- Closes the open front of a belt drive's housing on a robot carriage, and hides the gap beneath the housing.
- The housing is 145 mm wide and, with its lid, 71 mm high. It stands on two bars, 40 mm above the carriage plate.
- Datum: the housing's underside and middle. Its front face has M4 threads 65 mm to each side, at heights of 8 and 44 mm.
- Behind the opening a belt pulley turns, its rim 14 mm back from the front face.
- No working load; it must withstand a knock or a leaning hand.
- It comes off to inspect the belt. Indoors, oil mist.
- 60 a year.

One flat plate can do both jobs, because housing and gap lie one above the other. I carry it from the lid's top down past the housing's underside as a 39 mm skirt. That stops 1 mm above the carriage plate, so the cover seats on the housing and never on the plate. It is 145 x 110 mm overall.

2 mm of S235 is enough: the plate is screwed down along both sides, and the pulley's rim is 14 mm away. Bent edges would add nothing.

Four 4.5 mm holes take M4 button screws, so a fitter has the belt in view after removing four screws. The corners have a 2 mm radius.

It is laser-cut in one pass and powder-coated.

The model, in build123d:

```python
"""Front cover."""

import math
from build123d import *

CLEAR = {3: 3.4, 4: 4.5, 5: 5.5, 6: 6.6, 8: 9, 10: 11, 12: 13.5}  # ISO 273, medium
SHEET = 2
HOUSING_W = 145
HOUSING_FLOOR = 16
HOUSING_GAP = 40
LID_T = 15
HOUSING_H = HOUSING_FLOOR + HOUSING_GAP
COVER_HOLES = [(x, z) for x in (-65, 65) for z in (8, 44)]
RISER_H = 40
HERE, FLIP = Location(), Rot(180, 0, 0)
UNDER = (Align.CENTER, Align.CENTER, Align.MAX)
CENTRE = [(0, 0)]


def at(places, points=CENTRE, z=0, within=HERE, flip=False):
    """A pattern of points, at height z on each of the places, as seen from the piece that stands at within."""
    places = [places] if isinstance(places, Location) else places
    return [within.inverse() * place * Pos(x, y, z) * (FLIP if flip else HERE) for place in places for x, y in points]


def outline(corners, plane=Plane.XY):
    """A face through corners (x, y), or (x, y, radius) where they are rounded."""
    if all(len(corner) == 2 for corner in corners):
        face = Face(Wire.make_polygon(corners))
        return plane * (face if face.normal_at().Z > 0 else -face)
    ends = []
    for before, corner, after in zip(corners[-1:] + corners[:-1], corners, corners[1:] + corners[:1]):
        point = Vector(corner[:2])
        if len(corner) == 2:
            ends.append([point])
            continue
        back, ahead = (Vector(before[:2]) - point).normalized(), (Vector(after[:2]) - point).normalized()
        half = math.radians(back.get_angle(ahead)) / 2
        leg, rise = corner[2] / math.tan(half), corner[2] / math.sin(half) - corner[2]
        ends.append([point + back * leg, point + (back + ahead).normalized() * rise, point + ahead * leg])
    edges = [Edge.make_three_point_arc(*end) for end in ends if len(end) == 3]
    edges += [Edge.make_line(a[-1], b[0]) for a, b in zip(ends, ends[1:] + ends[:1]) if (a[-1] - b[0]).length > 1e-6]
    face = Face(Wire(edges))
    return plane * (face if face.normal_at().Z > 0 else -face)


def rectangle(x0, x1, y0, y1, radius=0):
    return [(x, y, radius) if radius else (x, y) for x, y in ((x0, y0), (x1, y0), (x1, y1), (x0, y1))]


def drill(places, diameter, depth):
    with Locations(*places):
        Cylinder(diameter / 2, depth, align=UNDER, mode=Mode.SUBTRACT)


skirt = RISER_H - 1

with BuildPart() as part:
    extrude(outline(rectangle(-HOUSING_W / 2, HOUSING_W / 2, -skirt, HOUSING_H + LID_T, 2)), SHEET)
    drill(at(HERE, COVER_HOLES, SHEET), CLEAR[4], SHEET)

result = part.part
```
